A transformer's neutral terminal, a flat aluminium bar 90 mm wide, hangs 30 mm behind an insulating rail 50 mm high, and this part fills the space between their faces. Two M10 bolts, 30 mm apart on the rail's mid-height, pass through rail, spacer and terminal. The installer pushes neutral cables sideways into a lug whose lowest opening is 287 mm below those bolts, with up to 300 N; the place is in the cool air under the coils, the part is varnished and baked with the core, and 400 are needed a year.

Without a solid block here, tightening the bolts would bend the terminal toward the rail. The spacer is therefore 30 mm thick, equal to the space, with flat parallel faces.

It is 60 mm wide and 50 mm high. The height matches the rail, so the joint is backed over the rail's whole height. The width leaves 9.5 mm of material outside each 11 mm bolt hole.

If the rail joint alone resisted a cable push, the moment would be 300 × 287 = 86,100 N·mm, or 86,100 / 30 = 2.9 kN at each bolt. The bolts carry that to the rail, helped by friction on the clamped faces of the block.

GPO-3 laminate takes the clamping and the bake. It does not isolate the terminal: the steel bolts touch the terminal and pass through the block, so they are at the neutral's potential right through to the rail's front, and it is the rail that insulates. The block is sawn and milled from flat stock and has two plain holes, which suits 400 a year.

The part in FreeCAD (millimetres):

```python
"""X0 spacer."""

import FreeCAD as App
import Part
from FreeCAD import Vector

X0_FACE = 230
X0_SPACER = 60
RAIL_X = 260
RAIL_HEIGHT = 50
BRACKET_PITCH = 30
M10_CLEAR = 11
BOTH = (-1, 1)
BOLT_PAIR = [s * BRACKET_PITCH / 2 for s in BOTH]
thickness = RAIL_X - X0_FACE
width = X0_SPACER
bottom = -RAIL_HEIGHT / 2

part = Part.makeBox(thickness, width, RAIL_HEIGHT, Vector(0, -width / 2, bottom))
holes = [
    Part.makeCylinder(M10_CLEAR / 2, thickness, Vector(0, y, 0), Vector(1, 0, 0))
    for y in BOLT_PAIR
]

result = part.cut(holes)
Part.show(result)
```
